An outrunner motor needs the piece that joins its spinning steel ring to the shaft and gives the propeller a seat. Heights are from the mounting face.

The ring has a 27.4 mm seat from a shoulder at 13.8 up to 16.6, and a 26.6 mm bore below. Fourteen magnets, 4.5 mm wide and 1.6 mm thick, are glued in that bore with their top ends at 13.8. They have to be evenly spaced. The shaft has a 5.03 mm seat from 13.8 to 18, above a 7 mm flange. The propeller's hub, 13.5 mm across, rests at 18.

Coils stand still inside, up to 14.8 high, between 7.2 and 10.2 mm radius. The stator's outside radius is 11.5 mm. The coils run hot and want air. Peak torque is 0.22 N m. Top speed, unloaded on a full 25.2 V battery, is 47,880 rpm. Low mass and true running matter. Make 8,000 a year.

True running comes from turning bore, rim and seat on one axis, so this is a lathe part with milled openings. 7075-T6 aluminium is light and strong enough for thin spokes.

The rim is 27.47 mm across and presses 0.07 mm tight into the ring, down to its shoulder. Fourteen lips, 1 mm high, hang below it. The gaps between them are 4.6 mm wide and space the magnets without a jig.

An 8 mm boss rests on the shaft's flange, and an 11 mm flat at 18 seats the propeller. The web's underside is at 15.4, which clears the coils by 0.6 mm.

Windows leave six pairs of spokes and let air reach the coils. At 12 mm radius the torque is 0.22 / 0.012 = 18 N, or 1.5 N for each of twelve spokes. A spoke is 5.9 mm long and held at both ends, so the lever is about 3 mm. Its thin end, 0.87 mm wide and 1.3 mm thick, sees 1.5 × 3 / (1.3 × 0.87² / 6) = 27 MPa. The web thickens from 1.2 mm at the rim to 2.6 mm at the propeller seat.

The part in FreeCAD (millimetres):

```python
"""Bell top."""

import math
import FreeCAD as App
import Part
from FreeCAD import Vector

STATOR_D = 23
AIR_GAP = 0.2
MAGNET_T = 1.6
MAGNET_W = 4.5
POLES = 14
MAGNET_POCKET = MAGNET_W + 0.1
LIP_H = 1
LEAD_IN = 0.3
RING_BORE = STATOR_D + 2 * (AIR_GAP + MAGNET_T)
RIM_Z, RIM_TOP, RIM_BORE, RIM_PRESS, WINDOW_D = 13.8, 16.3, 25, 0.07, 24.8
RIM_SEAT_D, RIM_EDGE, LIP_D = 27.4, 0.15, RING_BORE - 0.1  # the rim is pressed down to a shoulder in the flux ring
SEAT_Z, SEAT_D, WEB_Z, BOSS_D, BOSS_Z = 18, 11, 15.4, 8, RIM_Z
SPOKES, SPOKE_ROOT, SPOKE_TIP, WINDOW_R = 6, 5, 3.2, 0.9
SLIT = [(5.7, 1.5, 1.1), (11.6, 0.82, 0.8)]  # parts each pair of spokes
SHAFT_D = 5
ORIGIN, AXIS = Vector(0, 0, 0), Vector(0, 0, 1)


def rounded(corners):
    """A prism through (x, y, radius) corners, standing on RIM_Z."""
    points = [Vector(x, y, RIM_Z) for x, y, r in corners]
    prism = Part.Face(Part.makePolygon(points + points[:1])).extrude(AXIS * SEAT_Z)
    for x, y, r in corners:
        edges = [e for e in prism.Edges if e.BoundBox.ZLength > 1
                 and math.hypot(e.CenterOfMass.x - x, e.CenterOfMass.y - y) < 0.001]
        prism = prism.makeFillet(r, edges)
    return prism


def turned(profile):
    """The solid revolved from a profile of (radius, z) corners."""
    points = [Vector(r, 0, z) for r, z in profile]
    return Part.Face(Part.makePolygon(points + points[:1])).revolve(ORIGIN, AXIS, 360)


def bell_openings():
    """One window between spoke pairs, and the slit that parts a pair."""
    a = 180 / SPOKES
    turn = App.Rotation(AXIS, -a)
    p = turn.multVec(Vector(SEAT_D / 2, SPOKE_ROOT / 2, 0))
    q = turn.multVec(Vector(math.sqrt((WINDOW_D / 2) ** 2 - (SPOKE_TIP / 2) ** 2), SPOKE_TIP / 2, 0))
    apex = Vector(p.x - p.y * (q.x - p.x) / (q.y - p.y), 0, RIM_Z)
    start, end = Vector(q.x, q.y, RIM_Z), Vector(q.x, -q.y, RIM_Z)
    outline = Part.Wire([
        Part.LineSegment(start, apex).toShape(),
        Part.LineSegment(apex, end).toShape(),
        Part.Arc(end, Vector(WINDOW_D / 2, 0, RIM_Z), start).toShape(),
    ])
    window = Part.Face(outline).extrude(AXIS * SEAT_Z)
    window = window.makeFillet(WINDOW_R, [e for e in window.Edges if e.BoundBox.ZLength > 1])
    return window.rotated(ORIGIN, AXIS, a), rounded(SLIT + [(x, -y, r) for x, y, r in reversed(SLIT)])


rim, bore, c, tip = (RIM_SEAT_D + RIM_PRESS) / 2, SHAFT_D / 2, LEAD_IN, RIM_Z - LIP_H
bell = turned([(bore + c, BOSS_Z), (BOSS_D / 2, BOSS_Z), (BOSS_D / 2, WEB_Z), (RIM_BORE / 2, WEB_Z), (RIM_BORE / 2, tip), (LIP_D / 2, tip), (LIP_D / 2, RIM_Z),
               (rim - RIM_EDGE, RIM_Z), (rim, RIM_Z + RIM_EDGE), (rim, RIM_TOP), (SEAT_D / 2, SEAT_Z), (bore, SEAT_Z), (bore, BOSS_Z + c)])

pocket = Part.makeBox(2 * MAGNET_T, MAGNET_POCKET, LIP_H,
                      Vector(RIM_BORE / 2 - MAGNET_T, -MAGNET_POCKET / 2, RIM_Z - LIP_H))
bell = bell.cut([pocket.rotated(ORIGIN, AXIS, i * 360 / POLES) for i in range(POLES)])

openings = bell_openings()
bell = bell.cut([opening.rotated(ORIGIN, AXIS, i * 360 / SPOKES) for i in range(SPOKES) for opening in openings])

result = bell.removeSplitter()
Part.show(result)
```
